A solenoid's M4 pin works a foil-cutting blade 8 mm down, with about 8 N, and back, and this part links the two so that the blade can settle flat against its partner. The blade is 2.8 mm thick and has a T-slot, 11.15 mm wide and 3.3 mm high, under two shoulders 6 mm high with a 7.4 mm gap between them; its front face lies 1.2 mm behind the pin's axis, and a fixed plate stands 6.8 mm behind that axis. The pin's thread is 14 mm long and ends level with the underside of the shoulders, the solenoid's frame is 27 mm above that level at rest, the joint must not unscrew itself in use, and 300 are made a year.

The holder must push and pull the blade but leave it loose otherwise, and it must not turn on its thread. A hexagonal head helps with both: two of its flats lie in the slot with 0.15 mm of play, so the blade itself keeps the holder from turning. The round plunger could still turn its pin, so the thread gets threadlocker.

The head is 11 mm across flats and 3 mm thick, 0.3 mm less than the slot's height. It reaches up to 1.8 mm under each shoulder for the return stroke. One corner points at the fixed plate, 6.35 mm from the axis, and clears it by 0.45 mm. A 12 mm hexagon would reach 6.9 mm and strike it.

Above the head a round neck of 7 mm passes between the shoulders. It is 12 mm long, to take as much of the pin's thread, and has a 1.5 mm wall.

Hexagon bar of free-cutting 303 stainless gives the flats without milling; the rest is turned, drilled and tapped in one chucking.

The part in CadQuery (millimetres):

```python
"""Blade holder."""

import math

import cadquery as cq

TEE_FLATS = 11
TEE_T = 3
NECK_D = 7
NECK_L = 12

holder = (
    cq.Workplane("XY")
    .polygon(6, TEE_FLATS / math.cos(math.pi / 6))
    .extrude(TEE_T)
    .faces(">Z")
    .workplane()
    .circle(NECK_D / 2)
    .extrude(NECK_L)
    .faces(">Z")
    .workplane()
    .hole(4)
)

result = holder
```
